- The pivot between a door closer's forearm and the steel bracket on the frame.
- The bracket has two horizontal flanges, each 1.5 mm thick and 15 mm apart over their outer faces. Datum: the lower flange's outer face.
- The holes are in line: 6 mm in the lower flange, 4.3 mm in the upper.
- Between the flanges are two bushes with 6 mm bores, 11.5 mm long in all with the bar. They must keep their 0.5 mm of end play and turn freely.
- Load: up to 0.9 kN across the pin, from the bushes.
- It is fitted once at the factory and must never work out in 500,000 cycles. It can't be undone by hand.
- It shows from below, so it needs a neat bright end there.
- 50,000 a year.

A permanent joint with one neat end suits a headed pin riveted at the far side. I cold head it from C10C, which is soft enough to spread, and chrome it.

The lower head is 12 mm across and 1.4 mm thick. The 5.9 mm shank passes the lower flange and the bushes with 0.1 mm of play and ends in a shoulder 13.5 mm up, against the inside of the upper flange. A 4.2 mm tail goes through and is spread to 6.6 mm over the top.

The shoulder is what keeps the joint free. Riveting grips only the upper flange, so it cannot pull the two flanges together onto the bushes.

Even if the whole 0.9 kN acted at mid-span, bending would be 900 x 13.5/4 over 20 mm³, or 150 MPa. The tail carries half the load in shear: 450/13.9 = 32 MPa.

The model, in CadQuery:

```python
"""Bracket pin."""

import cadquery as cq

PIVOT_D, PIVOT_PLAY, TAIL_D, TAIL_HEAD_D, TAIL_HEAD_T = 6, 0.1, 4.2, 6.6, 1.4
BRACKET_H = 15
BRACKET_T = 1.5
RIVET_HEAD_D, RIVET_HEAD_T = 12, 1.4


def section(points):
    """Half section of a round piece from (diameter, z) corners."""
    return cq.Workplane("XZ").polyline([(d / 2, z) for d, z in points]).close()


def riveted(shoulder, grip, formed=True):
    """A pin's tail from its shoulder: riveted over, or straight and of the same volume."""
    end = shoulder + grip
    if formed:
        return [(TAIL_D, shoulder), (TAIL_D, end), (TAIL_HEAD_D, end), (TAIL_HEAD_D, end + TAIL_HEAD_T), (0, end + TAIL_HEAD_T)]
    end += TAIL_HEAD_T * (TAIL_HEAD_D / TAIL_D) ** 2
    return [(TAIL_D, shoulder), (TAIL_D, end), (0, end)]


def bracket_pin_outline(formed=True):
    d, shoulder = PIVOT_D - PIVOT_PLAY, BRACKET_H - BRACKET_T
    return [(0, -RIVET_HEAD_T), (RIVET_HEAD_D - 1, -RIVET_HEAD_T), (RIVET_HEAD_D, 0.5 - RIVET_HEAD_T), (RIVET_HEAD_D, 0), (d, 0), (d, shoulder),
            *riveted(shoulder, BRACKET_T, formed)]


formed = True
outline = bracket_pin_outline(formed)

pin = section(outline).revolve(360, (0, 0, 0), (0, 1, 0))

result = pin
```
